A toy robot's left forearm, ending in a fist, also carries a car door on its outer side.

Datum is the elbow axis, in mm: x outward from the shoulder ball's centre, y toward the fist, z up.

- Upper arm: a knuckle from x −0.5 to 2.8, 3.6 half depth with a round end. The elbow bends 90° and must stop at both ends. Its coiled pin is 2 x 8, driven from the inner side.
- Door: a screw post at y 8.3, z 0 and a 2.0 peg at y 13.6, z 0, both seating at x 1.4; a second 2.0 peg at y −3.3, z −2.9, seating at x 5.6.
- Accessories: round 3 mm handles, held in the fist.
- Room: a wall at x −3.0, and a panel 28 beyond the elbow.

The shoulder lets go at 15 to 25 N, so the arm sees little more than 25 N. Yearly quantity: 100,000.

The elbow decides the thick end. A slot 3.6 mm wide takes the knuckle. Its floor stops the arm straight, and its end wall stops it at a right angle. The 8 mm pin starts at the inner face, x −2.5, and ends at 5.5, so a small pad carries the outer face on to 6.2 for a shoulder behind its tip.

Between elbow and fist the arm is pocketed from both sides down to a 1.4 mm web, which avoids sink marks and gives the door its seat. One peg hole is round and the other is a slot 0.3 mm longer, so the pegs fix the door's angle without fighting over their spacing.

The fist's bore tapers from about 3.06 to 2.89 mm. A handle slides in and wedges, with at least 1.7 mm of wall around it, under the finger grooves.

It is moulded in ABS, parted at x 1.4, and ends 26.3 mm from the elbow, short of the panel.

The model, in build123d:

```python
"""Forearm left."""

import math
from functools import cache
from build123d import *

WALL = 1.4
DRAFT, CORE_DRAFT = 1.0, 0.6
PLAY = 0.15  # beside a knuckle
PIN_D = 2.0
PIN_LEAD = 0.4
PIN_STOP = 1.3
HINGE_PIN_L = 8.0
SCREW_FREE = 2.2
LIMB_Z = 12.5
SHOULDER = (14.0, -32.0, LIMB_Z)
UPPER_ARM = (20.0, 3.9, 3.6)
KNUCKLE_X = (-0.5, 2.8)
ELBOW_PIN_X = 11.5
FOREARM_X, FOREARM_WEB, FOREARM_PARTING = (-2.5, 5.6), (0.0, WALL), WALL
FOREARM = [(-5.6, -5.2, 0.8), (6, -5.2, 4), (17.3, -4.3, 0.8), (17.3, 4.3, 0.8), (-3.6, 4.3, 3), (-5.6, -3, 1)]
FOREARM_POCKET = (5.2, 15.9, -2.9, 2.9, 1)
DOOR_SCREW = 8.3
PEG_D = 2.0
PEG_PLAY = 0.06
DOOR_PEGS = [((13.6, 0), FOREARM_WEB[1]), ((-3.3, -2.9), FOREARM_X[1])]  # place and seat: one at each end of the forearm clocks the door
ELBOW_PAD = (4.2, 6.2)  # diameter and end of the pad that holds the pin's shoulder
WRIST, FIST = (17, 18.6, -2.4, 2.4, 0.5), [(18.3, -3.9, 0.8), (26.3, -3.9, 1.5), (26.3, 3.9, 1.5), (18.3, 3.9, 0.8)]
FIST_X, FIST_BORE, FINGERS, FINGER_PITCH, FINGER_Y = (-2.2, 5.0), (22.3, 3.0), 4, 1.8, (21, 27)
THUMB = (19, 23.5, 1.9, 3.6, 0.6)
XY, YZ = Plane.XY, Plane.YZ


def rect(u0, u1, v0, v1, r=0):
    return [(u0, v0, r), (u1, v0, r), (u1, v1, r), (u0, v1, r)]


def inset(points, by):
    """The outline with each side moved inward; by is one distance or one for each side. Corner radii follow."""
    n = len(points)
    by = by if isinstance(by, (list, tuple)) else [by] * n
    ps = [Vector(*p[:2]) for p in points]
    turn = math.copysign(1, sum(a.cross(b).Z for a, b in zip(ps, ps[1:] + ps[:1])))
    normals = [Vector(0, 0, turn).cross(b - a).normalized() for a, b in zip(ps, ps[1:] + ps[:1])]
    out = []
    for k, p in enumerate(ps):
        a, b, det = normals[k - 1], normals[k], normals[k - 1].cross(normals[k]).Z
        q = p + (b * by[k] if abs(det) < 1e-6 else Vector(by[k - 1] * b.Y - by[k] * a.Y, by[k] * a.X - by[k - 1] * b.X) / det)
        r = points[k][2] if len(points[k]) > 2 else 0
        out.append((q.X, q.Y, max(r - by[k] * math.copysign(1, det * turn), 0.05) if r else 0))
    return out


def outline(corners, radii=None, blends=None):
    """A closed wire whose corners are rounded by radii, or blended over a length each way."""
    edges, ends, n = [], [], len(corners)
    for k, p in enumerate(corners):
        a, b = corners[k - 1] - p, corners[(k + 1) % n] - p
        u, v, half = a.normalized(), b.normalized(), math.radians(a.get_angle(b)) / 2
        if radii and radii[k]:
            back = radii[k] / math.tan(half)
            crown = p + (u + v).normalized() * (radii[k] / math.sin(half) - radii[k])
            ends.append((p + u * back, p + v * back, Edge.make_three_point_arc(p + u * back, crown, p + v * back)))
        elif blends and blends[k]:
            start, end = p + u * min(blends[k], 0.48 * a.length), p + v * min(blends[k], 0.48 * b.length)
            ends.append((start, end, Edge.make_bezier(start, p, end)))
        else:
            ends.append((p, p, None))
    for (_, end, corner), (start, _, _) in zip(ends, ends[1:] + ends[:1]):
        edges += [corner] * (corner is not None) + ([Edge.make_line(end, start)] if (start - end).length > 1e-5 else [])
    return Wire(edges)


def flat(plane, points, at=0):
    """The outline (u, v, radius) as a wire on that plane."""
    return outline([plane.from_local_coords((*p[:2], at)) for p in points], [p[2] if len(p) > 2 else 0 for p in points])


def prism(plane, points, start, end, draft=DRAFT):
    """The outline drawn from start to end along the plane's normal, narrowing by the draft."""
    if not draft:
        return Solid.extrude(Face(flat(plane, points, start)), plane.z_dir * (end - start))
    return Solid.make_loft([flat(plane, points, start), flat(plane, inset(points, abs(end - start) * math.tan(math.radians(draft))), end)], ruled=True)


def parted(plane, points, low, parting, high, draft=DRAFT):
    """The outline drawn both ways from the mould's parting, with draft."""
    slope = math.tan(math.radians(draft))
    return Solid.make_loft([flat(plane, inset(points, abs(at - parting) * slope), at) for at in (low, parting, high)], ruled=True)


def rod(plane, at, d, start, end, draft=DRAFT):
    """A boss or a core pin of diameter d at start, narrowing to its end."""
    base = Plane(plane.from_local_coords((*at, start)), x_dir=plane.x_dir, z_dir=plane.z_dir * math.copysign(1, end - start))
    long = abs(end - start)
    return Solid.make_cone(d / 2, d / 2 - long * math.tan(math.radians(draft)), long, base) if draft else Solid.make_cylinder(d / 2, long, base)


def stepped_hole(at, mouth, tip, steps):
    """A hole along x that runs from its mouth toward tip; steps are (depth, diameter)."""
    way, section = math.copysign(1, tip - mouth), [(steps[0][0], 0), *((s, d / 2) for s, d in steps), (steps[-1][0], 0)]
    return Solid.revolve(Face(outline([Vector(mouth + way * s, at[0] + r, at[1]) for s, r in section])), 360, Axis((0, *at), (1, 0, 0)))


def pin_hole(at, mouth, tip, end=None, d=PIN_D):
    """A hole along x for a hinge pin, with a lead-in. With an end, it runs on so far beyond a shoulder that the pin's tip is driven against."""
    deep, slope = abs(tip - mouth), math.tan(math.radians(CORE_DRAFT))
    beyond = [] if end is None else [(deep, PIN_STOP), (abs(end - mouth), PIN_STOP - 2 * slope * abs(end - tip))]
    return stepped_hole(at, mouth, tip, [(-0.1, d + 2 * PIN_LEAD + 0.2), (PIN_LEAD, d), (deep, d), *beyond])


def elbow_slot():
    """Its floor stops the elbow straight, and its end wall at a right angle."""
    depth = UPPER_ARM[2] + 0.05
    return prism(XY, rect(KNUCKLE_X[0] - PLAY, KNUCKLE_X[1] + PLAY, -8, depth - 0.05), -depth, 6, -CORE_DRAFT)


def elbow_hole():
    mouth = ELBOW_PIN_X - SHOULDER[0]
    return pin_hole((0, 0), mouth, mouth + HINGE_PIN_L, ELBOW_PAD[1])


def fist_bore():
    y, d = FIST_BORE
    return rod(XY, (FOREARM_PARTING, y), d + 0.1, 6, -4.5, CORE_DRAFT)


@cache
def make_forearm_left():
    (inner, outer), (fist_in, fist_out), ((rear_peg, _), (front_peg, _)) = FOREARM_X, FIST_X, DOOR_PEGS
    with BuildPart() as p:
        add(parted(YZ, FOREARM, inner, FOREARM_PARTING, outer))
        add(parted(YZ, rect(*WRIST), -1, FOREARM_PARTING, 3.8))
        add(parted(YZ, FIST, fist_in, FOREARM_PARTING, fist_out))
        with BuildSketch(Plane.YZ.offset(fist_in)):
            with Locations((sum(FINGER_Y) / 2, -0.3)):
                with GridLocations(0, FINGER_PITCH, 1, FINGERS - 1):
                    Rectangle(FINGER_Y[1] - FINGER_Y[0], 0.4)
        extrude(amount=0.35, mode=Mode.SUBTRACT)
        add(prism(YZ, rect(*THUMB), fist_in + 0.1, inner, 0))
        add(fist_bore(), mode=Mode.SUBTRACT)
        add([prism(YZ, rect(*FOREARM_POCKET), face, web) for face, web in zip((inner - 0.1, outer + 0.1), FOREARM_WEB)], mode=Mode.SUBTRACT)
        add([rod(YZ, (DOOR_SCREW, 0), SCREW_FREE, *FOREARM_WEB, 0), rod(YZ, rear_peg, PEG_D + PEG_PLAY, *FOREARM_WEB, 0)], mode=Mode.SUBTRACT)
        with BuildSketch(Plane.YZ.offset(outer)):
            with Locations(front_peg):
                SlotCenterToCenter(0.3, PEG_D + PEG_PLAY)
        extrude(amount=-WALL - 0.2, mode=Mode.SUBTRACT)
        add(rod(YZ, (0, 0), ELBOW_PAD[0], outer, ELBOW_PAD[1]))
        add([elbow_slot(), elbow_hole()], mode=Mode.SUBTRACT)
    return p.part


result = make_forearm_left()
```
